- Head of a walking robot; ten a year. Datum: fixed to the trunk, 29 under the middle of its belly; x right, y forward, z up.
- Mast behind it: face y 144, 42 wide, up to z 96; M3 at x −16, 0, 16, z 86, each pulled with up to 235 N.
- Depth camera, 90 x 25 x 25: centre z 202, back at y 152; M3 threads at x ±22.5.
- Tracking camera, 108 x 24.5 x 12.5: centre z 170, on a 3 mm plate with its back at y 157; M3 at (±26.5, z 150). Its plug, 16 wide, reaches out to x −62 at the left end.
- Network coupler, 16 x 16 x 24, ears 27 apart, low down with its free socket reachable.
- A USB-A plug, 15 x 7.5, must pass the back. A cover then shuts its way above the cable, held by a 2.9 tapping screw at (−8, z 168.5).
- Lamp, 44 x 12 x 11, on the tracking camera's plate at z 139; its lead's plug, 8.6 x 3.9, must pass the back too.
- Front legs swing past both sides below z 137.
- Someone may grab the top: 50 N forward or backward.

Both cameras look forward and are screwed on from behind, so the head is a tray with an open front. It is printed in PETG on its back, without supports. The back is 3 mm thick and the walls 2.4 mm. Where the tracking camera's right end sinks into its wall, 1.25 mm are left, and the 1 mm chamfer thins that to 0.25 mm at the very front edge. The print may show a small nick there; that edge carries nothing.

The upper part is 111 mm wide for the tracking camera. Below z 147 it narrows to an 88 mm neck, which leaves room for the legs. Posts behind the cameras set their depth.

At the mast the back is thickened to 8 mm for long inserts, under a rib 22 mm deep, because the grab load ends there. The coupler sits in a slanted block between this rib and the next.

The tracking camera's plug needs an 18 mm notch in the left wall, which would weaken it. The notch has 3 mm corner radii, and a ledge inside carries the load past it into the neck. A slot 8.5 mm wide and 46 mm high in the back passes the USB plug.

CAD program (build123d, mm):

```python
"""Camera housing."""

import math
from build123d import *

M3_HOLE = 3.4
MAST_INSERT = (4, 5.7)
PILOT_LARGE = 2.3
NETWORK_GRIP = (13, 14, 10)
MICRO_B3 = (12.25, 1.8, 0.35, 16, 11)
WALL = 2.4
POST_D = 8
EAR_T = 3
HEAD_BACK, HEAD_FRONT, HEAD_BACK_T, HEAD_TOP = 144, 175, 3, 217.2
HEAD_OUTLINE = [(38, 76), (44, 82), (44, 147), (47, 150), (49.5, 150), (55.5, 156), (55.5, HEAD_TOP - 6), (49.5, HEAD_TOP)]  # x, z
HEAD_BLEND, HEAD_EDGE, HEAD_RIM = 4, 1, (3, 0.8, 0.5)  # a groove sets off the front rim: from the front, width, depth
MAST_W = 42
MAST_SEAT_T = 8
MAST_TOP_SCREWS = [(x, 86) for x in (-16, 0, 16)]
NECK_RIBS, NECK_RIB_T, NECK_RIB_H = (95, 130), 3, (22, 7)
DEPTH_CAM_Z = 202
DEPTH_CAM_Y = 152
DEPTH_CAM_SCREWS = 45
TRACK_CAM_Z = 170
TRACK_CAM = (108, 24.5, 12.5)
PLUG_NOTCH_R, NOTCH_LEDGE_W, NOTCH_LEDGE_Z = 3, 6, (145, 158, 183)  # the ledge's width at its top; its foot, knee and top
CARRIER_Y = 157
CARRIER_T = 3
CARRIER_SCREWS = (26.5, 150)
VENT_X, VENT_Z, VENT_W = (7, 28.5), (163, 179.5), 3
VENT_HOLES, VENT_D = [(33.5, 172), (42, 172), (50, 172), (42, 164.5), (50, 164.5), (-37.5, 167)], 4
CABLE_SLOT, LAMP_NOTCH, NECK_WINDOW = (8.5, 148, 194), (42, 154, 9, 7), (-28, 118, 14, 16)  # a USB-A plug passes the slot
COVER_SCREW = (-8, 168.5)
COVER_EAR = (7, 2)
COUPLER_AT, COUPLER_HEADING, COUPLER, COUPLER_EARS = (5.5, 170, 112.5), -45, (16, 16, 24), [(-13.5, 0), (13.5, 0)]
COUPLER_PLACE = Plane(COUPLER_AT, x_dir=(0, 0, 1), z_dir=Vector(1, 0, 0).rotate(Axis.Z, COUPLER_HEADING)).location
BASE = (Align.CENTER, Align.CENTER, Align.MIN)


def mirrored(half):
    """Points on the right, then their twins on the left."""
    return [*half, *[(-x, y) for x, y in reversed(half)]]


def rear_view(y):
    """A plane at y on which x and z read as they are; its normal points rearward."""
    return Plane.XZ.offset(-y)


def plan_sketch(half, inset=0):
    with BuildSketch() as plan:
        Polygon(*mirrored(half), align=None)
        if inset:
            offset(amount=-inset, kind=Kind.INTERSECTION)
    return plan.sketch


def pair(spacing, z):
    return [(-spacing / 2, z), (spacing / 2, z)]


def coupler_seat():
    """The slanted block between the neck's ribs."""
    with BuildPart() as seat:
        with Locations(COUPLER_PLACE * Pos(0, 0, EAR_T)):
            Box(NECK_RIBS[1] - NECK_RIBS[0] + NECK_RIB_T, COUPLER[1] + 2 * WALL, 2 * COUPLER[2], align=BASE)
        with Locations((0, HEAD_BACK + HEAD_EDGE, COUPLER_AT[2])):
            Box(2 * HEAD_OUTLINE[1][0] - WALL, HEAD_FRONT - HEAD_BACK - HEAD_EDGE, HEAD_TOP, align=(Align.CENTER, Align.MIN, Align.CENTER), mode=Mode.INTERSECT)
    return seat.part


def rim_groove(front):
    """Runs behind the head's front face, over the top and the shoulders; its front flank slopes, so that it prints."""
    behind, width, depth = HEAD_RIM
    with BuildPart() as groove:
        with Locations((0, HEAD_FRONT - behind, HEAD_OUTLINE[-2][1])):
            Box(2 * HEAD_TOP, width, HEAD_TOP, align=(Align.CENTER, Align.MAX, Align.MIN))
        extrude(Pos(0, -behind, 0) * front, amount=-width, taper=math.degrees(math.atan2(depth, width)), mode=Mode.SUBTRACT)
    return groove.part


inside, left = HEAD_BACK + HEAD_BACK_T, -HEAD_OUTLINE[5][0]
carrier_screws = mirrored([CARRIER_SCREWS])
with BuildPart() as head:
    extrude(rear_view(HEAD_BACK) * plan_sketch(HEAD_OUTLINE), amount=HEAD_FRONT - HEAD_BACK, dir=(0, 1, 0))
    fillet(head.edges().filter_by(Axis.Y).filter_by_position(Axis.Z, HEAD_OUTLINE[5][1], HEAD_TOP), HEAD_BLEND)
    chamfer(head.faces().sort_by(Axis.Y)[0].edges(), HEAD_EDGE)
    add(rim_groove(head.faces().sort_by(Axis.Y)[-1]), mode=Mode.SUBTRACT)
    chamfer(head.faces().sort_by(Axis.Y)[-1].edges(), HEAD_EDGE)
    extrude(rear_view(inside) * plan_sketch(HEAD_OUTLINE, WALL), amount=HEAD_FRONT, dir=(0, 1, 0), mode=Mode.SUBTRACT)
    for z, height in zip(NECK_RIBS, NECK_RIB_H):
        with Locations((0, inside, z)):
            Box(2 * HEAD_OUTLINE[1][0] - WALL, height, NECK_RIB_T, align=(Align.CENTER, Align.MIN, Align.CENTER))
    with Locations((0, HEAD_BACK, NECK_RIBS[0])):  # seat of the mast, between the lower rib and the bottom wall
        Box(MAST_W + 4, MAST_SEAT_T, NECK_RIBS[0] - HEAD_OUTLINE[0][1], align=(Align.CENTER, Align.MIN, Align.MAX))
    for spots, top in ((pair(DEPTH_CAM_SCREWS, DEPTH_CAM_Z), DEPTH_CAM_Y), (carrier_screws, CARRIER_Y)):
        with BuildSketch(rear_view(inside)):
            with Locations(*spots):
                Circle(POST_D / 2 + 0.5)
        extrude(amount=inside - top)
    with BuildSketch(rear_view(inside)), Locations(COVER_SCREW):
        Circle(COVER_EAR[0] / 2)
    extrude(amount=-POST_D)
    add(coupler_seat())
    with Locations(COUPLER_PLACE):  # room for the coupler and its plug, and pilots for its screws
        Box(COUPLER[0] + 0.6, COUPLER[1] + 0.6, COUPLER[2] + 0.3, align=BASE, mode=Mode.SUBTRACT)
        Box(NETWORK_GRIP[2] + 3, NETWORK_GRIP[0] + 1, 2 * COUPLER[2] + 2, align=BASE, mode=Mode.SUBTRACT)
        Box(2 * COUPLER_EARS[1][0] + 8, COUPLER[1] + 0.6, 2 * EAR_T, mode=Mode.SUBTRACT)
        with Locations(*COUPLER_EARS):
            Cylinder(PILOT_LARGE / 2, EAR_T + 8, align=BASE, mode=Mode.SUBTRACT)
    with BuildSketch(Plane.YZ.offset(left)), Locations((CARRIER_Y, TRACK_CAM_Z)):  # notch for the tracking camera's plug
        RectangleRounded(HEAD_FRONT, MICRO_B3[3] + 2, PLUG_NOTCH_R, align=(Align.MIN, Align.CENTER))
    extrude(amount=WALL + 0.5, both=True, mode=Mode.SUBTRACT)
    with BuildSketch(rear_view(inside)):  # the ledge behind it
        (foot, knee, top), neck = NOTCH_LEDGE_Z, WALL - HEAD_OUTLINE[2][0]
        Polygon((left, foot), (neck, foot), (neck, knee), (left + NOTCH_LEDGE_W, top), (left, top), align=None)
        add(plan_sketch(HEAD_OUTLINE, WALL / 2), mode=Mode.INTERSECT)
    extrude(amount=inside - CARRIER_Y)
    with BuildSketch(rear_view(CARRIER_Y + CARRIER_T - 0.5)):  # the tracking camera's round ends
        with Locations((0, TRACK_CAM_Z)):
            SlotOverall(TRACK_CAM[0] + 0.5, TRACK_CAM[1] + 0.5)
    extrude(amount=-HEAD_FRONT, mode=Mode.SUBTRACT)
    with BuildSketch(rear_view(HEAD_BACK)):
        with Locations(*pair(DEPTH_CAM_SCREWS, DEPTH_CAM_Z), *carrier_screws):
            Circle(M3_HOLE / 2)
        with Locations(*MAST_TOP_SCREWS):
            Circle(MAST_INSERT[0] / 2)
        with Locations(COVER_SCREW):
            Circle(PILOT_LARGE / 2)
    extrude(amount=HEAD_BACK - CARRIER_Y, mode=Mode.SUBTRACT)
    with BuildSketch(rear_view(HEAD_BACK)):
        with Locations(*[spot for z in VENT_Z for spot in pair(sum(VENT_X), z)]):
            Rectangle(VENT_X[1] - VENT_X[0], VENT_W)
        with Locations(*VENT_HOLES):
            Circle(VENT_D / 2)
        with Locations((0, sum(CABLE_SLOT[1:]) / 2)):
            RectangleRounded(CABLE_SLOT[0], CABLE_SLOT[2] - CABLE_SLOT[1], 1)
        for x, z, width, height in (LAMP_NOTCH, NECK_WINDOW):
            with Locations((x, z)):
                RectangleRounded(width, height, 1)
    extrude(amount=-HEAD_BACK_T, mode=Mode.SUBTRACT)

result = head.part
```
